Please design the piece that keeps fingers out of our wafer loader's mains compartment from below, where it overhangs the cast base.

Datum: the compartment's lower front corner, at the side cover's outer face. Sizes run inwards, back and up.

- **Connector panel:** earthed 1.5 mm 304 sheet across the front, its lower edge at 0. Side walls' inner faces are 3 and 61.5 mm in; inside bend radius 1.5 mm.
- **Side cover:** 1.5 mm thick. Its lower edge runs level to 60 mm back, then slopes to 24 mm down at 79 mm back. Nothing may show below it.
- **Base:** top 1 mm down, side 18 to 20 mm in. From about 50 mm back the top slopes to a ledge 26 mm down, which runs out under the cover. The edge between side and top is rounded to 10 mm radius, down the slope too.

The piece must leave with the panel in service and share its earth without a wire. It carries only a finger's push. Quantity: 300 a year.

The gap to shut is a strip beside the base, over 16 mm wide, which then drops to the ledge. A single 1.5 mm sheet with one bend follows it. It is laser cut from 304, like the panel, so the two weld readily, and the weld is also the earth bond.

- **Flat part:** 54 mm wide and 52.5 mm long, its underside level with the panel's lower edge. It laps over the base's flat top with 1 mm to spare. Its front edge meets the panel between the bend radii, so the weld lies on flat metal.
- **Tongue:** narrowed to 12.5 mm, so that it passes beside the base when the panel is drawn off. It bends down about 52° along the cover's sloping edge and stops 2 mm above the ledge. The gap left to the base's slope is to be checked with a test finger.
- **Outer edge:** it stays 3 mm from the cover's inner face, so the panel can be drawn off without rubbing.

CAD program (build123d, mm):

```python
"""Box floor. Shuts the mains compartment where it overhangs the base; welded to the earthed connector panel.
The brief's datum lies at x = 238, y = 0, z = 81; x runs forward, y inwards and z up."""

import math
from build123d import *

BASE_Z = (4, 80)
PAD_Z = 55
SKIN = 1.5
BOX_D = 238
BOX_FLOOR_Y = (4.5, 17, 58.5)
BOX_STEP_X = (159, 178)
X, Y, Z = Vector(1, 0, 0), Vector(0, 1, 0), Vector(0, 0, 1)


def plane(axis, level):
    """The sketch plane across an axis. Its coordinates are the other two, in the order x, y, z."""
    return {"x": Plane.YZ.offset(level), "y": Plane.XZ.offset(-level), "z": Plane.XY.offset(level)}[axis]


def pull(axis, span, sketch, mode=Mode.ADD, taper=0):
    """Extrudes a flat sketch along an axis, over a span."""
    way = {"x": X, "y": Y, "z": Z}[axis] * math.copysign(1, span[1] - span[0])
    extrude(plane(axis, span[0]) * sketch, abs(span[1] - span[0]), dir=way, taper=taper, mode=mode)


def outline(*corners):
    """A polygon; a third number rounds that corner."""
    points = [corner[:2] for corner in corners]
    if sum(a[0] * b[1] - a[1] * b[0] for a, b in zip(points, points[1:] + points[:1])) < 0:
        points.reverse()
    with BuildSketch() as shape:
        Polygon(*points, align=None)
        for u, v, radius in (corner for corner in corners if len(corner) == 3 and corner[2]):
            fillet(shape.vertices().sort_by_distance((u, v, 0))[0], radius)
    return shape.sketch


def oblong(us, vs, radius=0):
    return outline((us[0], vs[0], radius), (us[1], vs[0], radius), (us[1], vs[1], radius), (us[0], vs[1], radius))


def folded(t, *path, radius=None):
    """The section of a bent sheet: the path runs along one face, and the metal lies to its left."""
    inner = radius or t
    points = [Vector(*point) for point in path]
    ways = [(b - a).normalized() for a, b in zip(points, points[1:])]
    near, far = [], []
    for point, before, after in zip(points, ways[:1] + ways, ways + ways[-1:]):
        turn = before.cross(after).Z
        other = point + Z.cross(before + after) * (t / (1 + before.dot(after)))
        radii = (0, 0) if abs(turn) < 1e-9 else (inner + t, inner) if turn > 0 else (inner, inner + t)
        near.append((point.X, point.Y, radii[0]))
        far.append((other.X, other.Y, radii[1]))
    return outline(*near, *reversed(far))


def block(xs, ys, zs, mode=Mode.ADD):
    pull("z", zs, oblong(xs, ys), mode)


(x0, x1), (y0, y1, y2), level = BOX_STEP_X, BOX_FLOOR_Y, BASE_Z[1] + 1
with BuildPart() as floor:
    pull("y", (y0, y1), folded(SKIN, (x0, PAD_Z + 2), (x1, level), (BOX_D - SKIN, level)))
    block((x1 + 6, BOX_D - SKIN), (y0, y2), (level, level + SKIN))

result = floor.part
```
